When someone lifts our robotic mower, its rear casters drop a little and a sensor notices. The part to design is the upright on which a caster turns and slides. All heights are from the underside of the fork's crown, where the upright is pushed in from below.

- Fork: plastic, bore 9.9 mm, 24 mm high.
- Two plastic bushes of 10.02 mm bore: the lower begins at 24 mm, the upper ends at 57 mm.
- A retaining clip for an 8 mm groove, 1 mm thick, must allow 6 mm of drop before it meets the upper bush.
- Magnet 6 × 3 mm at the top end, as near as possible to a ceiling at 72 mm.
- Beside the upright, the wheel's tread passes 6 mm below the crown.
- Load: 83 N upward or sideways at the ground, 99 mm below the crown.
- Dirt and water, no grease; 20,000 a year.

The worst load is sideways. 83 N at the ground, 123 mm below the lower bush, bends the stem with 10.2 N m. On a diameter of 9.96 mm that is 105 MPa, within what stainless steel 304 bears. The steel must also stay smooth in dirty water, because it runs dry in plastic bushes.

At this number a stem is headed from wire, and its groove is rolled. One diameter of 9.96 mm runs from head to tip. It presses into the fork's 9.9 mm bore and slides with 0.06 mm of play in the bushes.

The head is 14 mm across and only 2.5 mm high, to stay clear of the tread. It keeps the fork from falling off when the mower is lifted.

The clip's groove starts at 63 mm, 6 mm above the upper bush, and so sets the drop. A pocket of 6.1 × 3 mm in the tip holds the magnet flush at 70.5 mm, 1.5 mm under the ceiling.

The model, in FreeCAD:

```python
"""Caster stem. Its z starts on the ground, so the underside of the fork's crown lies at 99."""

import FreeCAD as App
import Part
from FreeCAD import Vector

MAGNET_D, MAGNET_H = 6, 3
CROWN_Z = 99
STEM_D = 10
STEM_TOP = 169.5
CASTER_DROP = 6
BUSH_Z = (123, 156)  # the faces of the two bushes' flanges
CLIP_Z, STEM_GROOVE = BUSH_Z[1] + CASTER_DROP, (8, 1.05)


def section(points):
    """Half a section, (r, z), to revolve about z."""
    corners = [Vector(r, 0, z) for r, z in points]
    return Part.Face(Part.makePolygon(corners + corners[:1]))


STEM = [(0, CROWN_Z - 2.5), (6.6, CROWN_Z - 2.5), (7, CROWN_Z - 2.1), (7, CROWN_Z), (4.98, CROWN_Z), (4.98, STEM_TOP - 0.6), (4.4, STEM_TOP),
        (MAGNET_D / 2 + 0.05, STEM_TOP), (MAGNET_D / 2 + 0.05, STEM_TOP - MAGNET_H), (0, STEM_TOP - MAGNET_H)]


def washer(bore, outside, thick):
    return Part.makeCylinder(outside / 2, thick).cut(Part.makeCylinder(bore / 2, thick))


stem = section(STEM).revolve(Vector(0, 0, 0), Vector(0, 0, 1), 360)
stem = stem.cut(washer(STEM_GROOVE[0], 2 * STEM_D, STEM_GROOVE[1]).translated(Vector(0, 0, CLIP_Z)))

result = stem
Part.show(result)
```
